A battery cabinet holds three modules of 43 kg, one behind another. They slide in on two runners, which bridge an opening in the cabinet's floor. Depths count from the door's face, heights from the cabinet's underside.

- Each runner lies 115 mm to one side of the cabinet's middle, from the rear face of a cross bearer at 54.5 mm to the back sheet at 298.5 mm. Both ends butt against steel.
- The floor's top is at 1.5 mm. The runner's top must lie level with the bearer's, at 23.7 mm. The bearer is a 22.2 mm square steel tube.
- The floor is open from 128 to 258 mm.
- Nuts on the floor leave room between 57 and 151 mm from the middle.
- A module is 88 mm deep and puts up to 56% of its weight on one runner: 0.56 × 422 / 88 = 2.7 N/mm. The runner must bear three times that.
- The shell goes through a phosphating bath with the runners in place.
- Volume: 2,000 a year.

Height is fixed by the bearer, so I cut the runner from the same S235 square tube, 22.2 mm with a 2 mm wall. Its top then comes level without packing or machining. Sawing to 244 mm and drilling two cross holes is all the work it needs. It is welded in and powder coated with the shell.

To be safe I count it as held only at its ends, although the floor supports part of it. The moment is 2.7 × 244² / 8 = 20,100 N·mm. With a section modulus of 933 mm³ that gives 22 MPa, and three times the load 65 MPa, against a yield of 235.

Both ends are closed by the parts they butt against. Without vents, the tube would trap hot gas during welding and liquid from the phosphating bath. Two 6 mm holes therefore pass through both side walls, one 20 mm from each end. They lie at mid-height, so in an upright shell 6 mm of liquid stays below them. The shell must be turned on its side to drain after the bath: one wall's holes then lie lowest, and the other's let in air. The top face stays whole, so nothing catches a module's edge as it slides over.

CAD program (FreeCAD, mm):

```python
"""Runner. It bridges the gland opening from the bearer to the back; the modules slide in on it."""

import FreeCAD as App
import Part
from FreeCAD import Vector

TUBE_W, TUBE_WALL, TUBE_R = 22.225, 2, 3  # 7/8 inch square tube
VENT_D, VENT_INSET = 6, 20
RUNNER_L = 244


def rounded_bar(width, radius, length):
    """A square bar along y, centred on the origin, with its long edges rounded."""
    bar = Part.makeBox(width, length, width, Vector(-width / 2, -length / 2, -width / 2))
    long_edges = [e for e in bar.Edges if e.BoundBox.YLength > length / 2]
    return bar.makeFillet(radius, long_edges)


length = RUNNER_L

outside = rounded_bar(TUBE_W, TUBE_R, length)
inside = rounded_bar(TUBE_W - 2 * TUBE_WALL, TUBE_R - TUBE_WALL, length)
tube = outside.cut(inside)

vent_y = length / 2 - VENT_INSET
for y in (-vent_y, vent_y):
    vent = Part.makeCylinder(VENT_D / 2, 2 * TUBE_W, Vector(-TUBE_W, y, 0), Vector(1, 0, 0))
    tube = tube.cut(vent)

result = tube
Part.show(result)
```
